A robot's steel stand weighs about 520 kg and is lifted, without the robot, by two lugs at diagonally opposite corners of its top plate. Each lug sits against a vertical end face of that plate, which is 50.8 mm thick and has two M12 threads, 40 mm apart and 25 mm above its underside. A hook or shackle up to 25 mm thick must pass through above the plate, and the sling may lean 45° from vertical towards the middle of the stand. We need 600 lugs a year.

Each lug carries half the stand, 2.55 kN upward, and at 45° as much again sideways. About 1.9 kN of that bends the lug over the plate's edge, so thickness matters more than width.

I cut it by laser from 15.88 mm S355. It is 80 mm wide at the foot and 170 mm high, and narrows to a round crown. A 30 mm wide slot takes the hook; it starts 14 mm above the plate, so the full width is still there at the edge where the lug bends. The worst section is beside the slot, where 44 mm of metal is left: 1.9 kN × 73 mm / 1,860 mm³ = 75 MPa. The upward pull and the share along the plate bring it to about 90 MPa, under a third of the yield stress. About 17 mm of metal surrounds the slot's top.

Two 13.5 mm holes take the M12 screws. The lug is zinc-plated.

The part in OpenSCAD (millimetres):

```openscad
// Lifting lug, drawn lying flat: Y points up from the plate's underside, Z away from its end face. The pair lifts the stand without the robot.

$fn = 96;

CLEAR = 13.5;  // M12
PLATE_THICK = 50.8;
LIFT_WIDE = 80;
LIFT_HIGH = 170;
LIFT_THICK = 15.88;
LIFT_EYE = 30;
LIFT_SCREWS = [[-20, 25], [20, 25]];

crown = LIFT_EYE / 2 + LIFT_THICK + 1;

function corners(x0, x1, y0, y1, r) = [
    [x0 + r, y0 + r, r],
    [x1 - r, y0 + r, r],
    [x1 - r, y1 - r, r],
    [x0 + r, y1 - r, r]
];

foot = corners(-LIFT_WIDE / 2, LIFT_WIDE / 2, 0, PLATE_THICK, 4);

// The outline that wraps circles [x, y, r].
module belt(circles) {
    hull()
        for (c = circles)
            translate([c[0], c[1]])
                circle(r = c[2]);
}

linear_extrude(height = LIFT_THICK)
    difference() {
        belt([each foot, [0, LIFT_HIGH - crown, crown]]);

        belt([for (y = [80, LIFT_HIGH - crown]) [0, y, LIFT_EYE / 2]]);

        for (at = LIFT_SCREWS)
            translate(at)
                circle(d = CLEAR);
    }
```
